One axle design should serve three places in a rope hoist, 180 pieces a year. Measure everything from the middle of the axle.

- Place A: two fixed steel plates, 10 mm thick, inner faces at ±39.5, holes 20.02 mm. One ball bearing, bore 20 and width 14, sits in the middle under 2.64 kN.
- Place B: the same plates, with the bearing 27 mm off the middle under the same load.
- Place C: a steel block 30 mm wide in the middle, hole 20.02 mm. A bearing sits 27 mm to each side under 2.64 kN, and outside them are plastic sliders 10 mm thick, inner faces at ±39, holes 20.2 mm. The sliders must not be squeezed.

Spacers fill the gaps. The axle must stay put endways, and the bearings' inner rings must slide on by hand. The tube around it leaves ±71 mm.

Place A decides the strength: 2,640 N in the middle of an 89 mm span between plate centres gives 59 N·m, and a 20 mm round bar sees 75 MPa. C45 takes that without hardening, because the inner rings do not turn on the axle.

The length follows from the sliders. Plates end at ±49.5 and sliders at ±49, so a 100 mm axle stands proud by 0.5 or 1 mm a side. An M10 screw and a wide washer at each end then tighten on the axle alone. They hold it endways and leave the sliders free.

The threads are 22 mm deep and end 28 mm short of the middle, clear of the highest bending. The diameter is 19.98 mm, a sliding fit in bearings and holes. The axle is turned and tapped from both ends, then ground centreless, which suits a plain bar with no shoulder.

The part in build123d (millimetres):

```python
"""Sheave axle."""

from functools import cache
from build123d import *

LEAD_IN = 0.5
AXLE_D = 19.98
AXLE_L = 100
AXLE_TAP = (10, 22)
WAYS = {
    "+Z": Plane.XY, "-Z": Plane(origin=(0, 0, 0), x_dir=(1, 0, 0), z_dir=(0, 0, -1)),
    "-Y": Plane.XZ, "+Y": Plane(origin=(0, 0, 0), x_dir=(-1, 0, 0), z_dir=(0, 1, 0)),
    "+X": Plane.YZ, "-X": Plane(origin=(0, 0, 0), x_dir=(0, -1, 0), z_dir=(-1, 0, 0)),
}


def at(x=0, y=0, z=0, way="+Z", spin=0):
    """A place whose z axis points the given way."""
    return Pos(x, y, z) * WAYS[way].location * Rot(0, 0, spin)


UPRIGHT = (Align.CENTER, Align.CENTER, Align.MIN)


def hole(diameter, depth, *places):
    """Holes that run along the z axis of their places."""
    with Locations(*places or [at()]):
        Cylinder(diameter / 2, depth, align=UPRIGHT, mode=Mode.SUBTRACT)


def turned(points, mode=Mode.ADD):
    with BuildSketch(Plane.XZ) as half:
        Polygon(*points, align=None)
    revolve(half.sketch, Axis.Z, mode=mode)


def contour(steps, inside=False, edge=LEAD_IN):
    """Radius and height along stepped diameters, with a chamfer on every outer edge."""
    sign, z, points = -1 if inside else 1, 0, []
    for k, (diameter, length) in enumerate(steps):
        r = diameter / 2
        proud = [not 0 <= n < len(steps) or sign * (r - steps[n][0] / 2) > edge for n in (k - 1, k + 1)]
        points += [(r - sign * edge, z), (r, z + edge)] if proud[0] else [(r, z)]
        z += length
        points += [(r, z - edge), (r - sign * edge, z)] if proud[1] else [(r, z)]
    return points


def length_of(steps):
    return sum(length for _, length in steps)


def shaft(steps):
    turned([(0, 0), *contour(steps), (0, length_of(steps))])


@cache
def make_sheave_axle():
    """Along z from one end, so the middle of the axle lies at z = 50.
    Stands proud of plates and sliders, so that its end screws tighten on the axle alone."""
    with BuildPart() as axle:
        shaft([(AXLE_D, AXLE_L)])
        hole(*AXLE_TAP, at(), at(z=AXLE_L, way="-Z"))
    return axle.part


result = make_sheave_axle()
```
